On a crusher's eccentric shaft this part sits between the jaw's journal and a main bearing. It sets the bearing's place and keeps dust out of the housing, without rubbing, at 275 rpm.

Lengths in mm from the journal's end, outboard positive:

- Shaft neck: 149.97 diameter, with a fillet of R10 at 0.
- At 0 it bears on the journal, 180 diameter, and on a ring round it, 220 outside. Both are 12 off the neck's axis.
- At 53 the main bearing's inner ring, 226 outside, must seat on it. The bearing's sleeve, 180 across here, may stand a few mm proud.
- Housing: inner face at 13. Two inward tongues, bored 207, lie at 19 to 25 and 35 to 41; beside them the bore is at least 240.
- The housing splits at axis height.
- The shaft drifts 0.5 either way.
- Yearly need: 120, two per crusher.

Because the housing opens at the axis, the ring may be larger than the tongues it runs between. I give it three collars of 238 mm against the tongues' 207, an overlap of 15.5 mm, so there is no straight way in for dust.

The two grooves between the collars are 10 mm wide and 205 in diameter. Each tongue has 2 mm at both sides and 1 mm at its tip, which the 0.5 mm drift can't use up. The first collar stands 13 mm out of the housing, where it flings grit off before it reaches the gap.

The ring is turned from heavy S235 tube, which saves boring out a solid 238 mm bar. Its bore of 150.1 has a 10.5 mm chamfer at the journal end to clear the R10 fillet. At the other end a recess, 186 across and 8 deep, takes the proud sleeve, so the bearing can seat.

The model, in FreeCAD:

```python
"""Spacer ring. Its three collars and the housing's two tongues are the frame bearing's inner labyrinth; the first collar flings grit off"""

import FreeCAD as App
import Part
from FreeCAD import Vector

HOUSING_IN = 325
HOUSING_OUT = 525
HOUSING_X = (HOUSING_IN + HOUSING_OUT) / 2
LIP_W = 28
LIP_D = 207
NECK_D = 150
JOURNAL_X = 312
SHAFT_FILLET = 10
MAIN_BRG_W = 120
MAIN_BRG_IN = HOUSING_X - MAIN_BRG_W / 2
SPIGOT_PLAY = 0.1
SEAL_GAP = 1
SEAL_END_GAP = 2
TONGUE_W = 6
TONGUE_STEP = 16
SPACER_D, SPACER_L, SPACER_CHAMFER = LIP_D - 2 * SEAL_GAP, MAIN_BRG_IN - JOURNAL_X, 1
SPACER_RECESS_D, SPACER_RECESS_L = 186, 8  # room for the adapter sleeve, so that the bearing seats on the ring
COLLAR_D, SPACER_GROOVE_W = 238, TONGUE_W + 2 * SEAL_END_GAP
LIP_TONGUES = [HOUSING_IN + LIP_W - TONGUE_W - k * TONGUE_STEP for k in (1, 0)]  # the inner faces of the housing's two tongues
SPACER_GROOVES = [x - SEAL_END_GAP - JOURNAL_X for x in LIP_TONGUES]
FILLET_ROOM = SHAFT_FILLET + 0.5


def turn(*points):
    """Revolves a half section (radius, z) about z."""
    corners = [Vector(r, 0, z) for r, z in points]
    face = Part.Face(Part.makePolygon(corners + corners[:1]))
    return face.revolve(Vector(0, 0, 0), Vector(0, 0, 1), 360)


def ring_section(r0, r1, z0, z1):
    return [(r0, z0), (r1, z0), (r1, z1), (r0, z1)]


def bore_profile(d, length, lead_in):
    return [(d / 2 + lead_in, 0), (d / 2, lead_in), (d / 2, length)]


def spacer_outside():
    """From the jaw's side over the collars to the shoulder that the bearing seats on."""
    rim, end = COLLAR_D / 2, SPACER_GROOVES[-1] + TONGUE_STEP
    return [(rim - SPACER_CHAMFER, 0), (rim, SPACER_CHAMFER), (rim, end), (SPACER_D / 2, end), (SPACER_D / 2, SPACER_L)]


part = turn(*spacer_outside(), *reversed(bore_profile(NECK_D + SPIGOT_PLAY, SPACER_L, FILLET_ROOM)))
part = part.cut(Part.makeCylinder(SPACER_RECESS_D / 2, SPACER_RECESS_L, Vector(0, 0, SPACER_L - SPACER_RECESS_L)))
for z in SPACER_GROOVES:
    part = part.cut(turn(*ring_section(SPACER_D / 2, COLLAR_D, z, z + SPACER_GROOVE_W)))

result = part
Part.show(result)
```
